An overhead trolley rolls on two parallel tracks, each lying on a 6,000 mm aluminium box girder whose 100 mm wide top begins 70 mm outboard of the track's inner edge; the whole bridge is started and stopped at 4 m/s², so mass counts. Each track carries two wheels, 40 mm wide and centred 27 mm from the inner edge, with up to 4.5 kN apiece, while a drive wheel, centred 39 mm from the inner edge, may press up under the overhang with 3.6 kN and steel rollers may run along both edges, on the outer one down to 15 mm below the top. Measured from mid-length, a stop with a 100 mm long foot begins at 2,555 mm toward each end and is held by two M16 screws at 2,615 mm, 25 and 125 mm from the track's inner edge, and the girder's top must be free from 2,675 mm outward; we need two tracks a year.

A plain extruded flat does all of this, sawn to 5,320 mm, just past the stops' feet. In 6061 it welds to the aluminium girder and weighs 43 kg; in steel it would weigh 125 kg.

- Width 150 mm: 70 overhang, 80 lie on the girder, and 20 of the girder's top stay free for a weld along the outer edge.
- Thickness 20 mm: a wheel stands 43 mm from the girder. Spread at 45 degrees to both sides, over 86 mm of length, its load bends the overhang with 4,500 x 43 / (86 x 20² / 6) = 34 MPa.
- The rollers reach 15 mm down the outer edge, so a 4 mm weld at its foot stays 1 mm clear of them.
- That weld alone doesn't hold the track down. The drive wheel lifts 111 mm away from it, with 3,600 x 111 = 400,000 N mm. Even shared over 1,000 mm of length, this bends the weld's 2.8 mm throat with 400,000 / (1,000 x 2.8² / 6) = 306 MPa, and welded 6061 yields near 115. So a second weld, with a 3 mm throat, runs the track's whole length under the overhang, in the girder's rounded inner corner. About 75 mm from the outer edge, it takes 400,000 / 75 = 5.3 kN, or 25 MPa over 70 mm of its length. Both welds are laid once the track is clamped to its girder, so the model below, which is the track alone, names them only in a comment.
- Four M16 threads go right through, two for each stop, with no nuts underneath.

The edges stay as extruded and bare, since the rollers run on them.

The model, in CadQuery:

```python
"""Bridge rail: x across it from the middle of its width, so that its edges lie at -75 and 75; y along it from mid-length; z up from its top."""

import cadquery as cq

TROLLEY_TRAVEL = 4000
RAIL_W = 150
RAIL_T = 20
BRIDGE_RAIL_LEN = 5320
TROLLEY_HALF = 450
BUFFER = 105
STOP_HOLES = 100
STOP_BACK = 60

BRIDGE_STOP = TROLLEY_TRAVEL / 2 + TROLLEY_HALF + BUFFER
length = BRIDGE_RAIL_LEN
stops = [s * (BRIDGE_STOP + STOP_BACK) for s in (-1, 1)]

# Two welds hold it to its girder: a 4 mm fillet at the foot of the outer edge, and one of 3 mm throat
# along its whole length under the overhang, in the girder's rounded inner corner.
result = (
    cq.Workplane("XY")
    .rect(RAIL_W, length)
    .extrude(-RAIL_T)
    .pushPoints([(s * STOP_HOLES / 2, y) for y in stops for s in (-1, 1)])
    .circle(16 / 2)
    .cutBlind(-RAIL_T)
)
```
